Where the two lids of a rack server meet, 464 mm behind the rack face, something must carry their edges, about 15 N in all, and hold both down. The side walls' inner faces are 214.3 mm from the centre line, with flush M3 screws at 442 and 460 mm back and 32 mm up; the lids' undersides are 41.8 mm up. Two sprung barbs under the front lid, 7 mm wide, 206 mm out, have their catching faces at 435.2 mm. Two studs of the rear lid, 75 mm out and 472 mm back when shut, have 2.5 mm necks and 5 mm heads and slide in from behind. A lock with a 15 mm knob sits 22 mm right and 447 mm back; its housing hangs below on two M3 screws 16.3 mm to each side, and its 2 x 16 mm tabs stand up 22.5 mm to each side. Make 3,000 a year.

A flat strip 45 mm wide and 1 mm thick would sag about 20 mm under 15 N across 428.6 mm. Bending its rear edge down into a lip 8.8 mm deep raises the section from under 4 to about 170 mm⁴, and the sag falls to about 0.4 mm, slightly more with the cut-outs. So the bar is 1 mm galvanised steel, turret punched, with the lip and two end tabs bent on the brake.

- The end tabs have tapped collars for the wall screws, so nothing stands out at the sides.
- The 8 x 5 mm windows start at 434.5 mm, which gives the barbs 0.7 mm of play.
- The stud slots are 3.3 mm wide and open to the rear. A 6 mm gap in the lip lets the heads through.
- The lock gets a 15.6 mm hole, two slots for its tabs, and countersinks that keep its screws below the lids.

CAD program (FreeCAD, mm):

```python
"""Cross bar."""

import FreeCAD as App
import Part
from FreeCAD import Vector

T = 1
R = 1
M = T / 2
M3 = 3
M3_CLEAR = 3.4
SLACK = 0.4
SKIRT_GAP = 0.7
COLLAR_H = 1.1
SINK_D = 5.6
SINK_H = 0.75
H = 42.8
BODY_W = 434
ROOF = H - T
WALL_X = BODY_W / 2 - T - SKIRT_GAP
IN_X = WALL_X - T
COVER_STUDS, STUD_NECK, STUD_HEAD = [(-75, 472), (75, 472)], 2.5, 5  # they hook the rear cover's front edge under the cross bar
BAR_Y, BAR_END, BAR_LIP, BAR_SCREWS, CATCH_Y = 432, 477, 33, [(442, 32), (460, 32)], 434.5
RELEASE_X = 206
LOCK_X = 22
LOCK_Y = 447
KNOB_D = 15
LOCK_SCREW = 16.3
LOCK_TAB = 22.5
LOCK_Z = ROOF - T
SIDES = (1, -1)


def block(x0, x1, y0, y1, z0, z1):
    return Part.makeBox(x1 - x0, y1 - y0, z1 - z0, Vector(x0, y0, z0))


def top_edges(box):
    return [e for e in box.Edges if e.CenterOfMass.z > box.BoundBox.ZMax - 0.01]


def round_ends(box, radius):
    return box.makeFillet(radius, [e for e in top_edges(box) if abs(e.CenterOfMass.x) > 1])


def round_rear(box, radius):
    return box.makeFillet(radius, [e for e in top_edges(box) if e.CenterOfMass.y > box.BoundBox.YMax - 0.01])


# roof with a side wall at each end
inner = round_ends(block(-IN_X + T, IN_X - T, BAR_Y, BAR_END - 4, 26, LOCK_Z), R)
bar = round_ends(block(-IN_X, IN_X, BAR_Y, BAR_END - 4, 26, ROOF), R + T).cut(inner)

# roof with the lip along its rear edge
inner = round_rear(block(-IN_X + 4, IN_X - 4, BAR_Y, BAR_END - T, BAR_LIP, LOCK_Z), R)
lip = round_rear(block(-IN_X + 4, IN_X - 4, BAR_Y, BAR_END, BAR_LIP, ROOF), R + T).cut(inner)
bar = bar.fuse(lip).removeSplitter()

for x, y in COVER_STUDS:
    bar = bar.cut(block(x - STUD_NECK / 2 - SLACK, x + STUD_NECK / 2 + SLACK, y - 2, BAR_END, LOCK_Z, ROOF))
    bar = bar.cut(block(x - STUD_HEAD / 2 - M, x + STUD_HEAD / 2 + M, BAR_END - T - R, BAR_END, 39, ROOF))

# openings for the release catches, the lock's tabs and its knob
for s in SIDES:
    x, y = s * RELEASE_X, CATCH_Y + 2.5
    bar = bar.cut(block(x - 8 / 2, x + 8 / 2, y - 5 / 2, y + 5 / 2, LOCK_Z, ROOF))
    x = LOCK_X + s * LOCK_TAB
    bar = bar.cut(block(x - 2.4 / 2, x + 2.4 / 2, LOCK_Y - 16.4 / 2, LOCK_Y + 16.4 / 2, LOCK_Z, ROOF))
bar = bar.cut(Part.makeCylinder(KNOB_D / 2 + 0.3, T, Vector(LOCK_X, LOCK_Y, LOCK_Z)))

# tapped collars inside the side walls
for y, z in BAR_SCREWS:
    for s in SIDES:
        bar = bar.fuse(Part.makeCylinder((M3 + T) / 2, COLLAR_H, Vector(s * (IN_X - T), y, z), Vector(-s, 0, 0)))
    bar = bar.cut(Part.makeCylinder(M3 / 2, 2 * WALL_X, Vector(-WALL_X, y, z), Vector(1, 0, 0)))

# countersinks for the lock's screws
sink = SINK_H * (SINK_D - M3_CLEAR) / (SINK_D - M3)
for s in SIDES:
    x = LOCK_X + s * LOCK_SCREW
    bar = bar.cut(Part.makeCylinder(M3_CLEAR / 2, T, Vector(x, LOCK_Y, LOCK_Z)))
    bar = bar.cut(Part.makeCone(M3_CLEAR / 2, SINK_D / 2, sink, Vector(x, LOCK_Y, ROOF - sink)))

result = bar.removeSplitter()
Part.show(result)
```
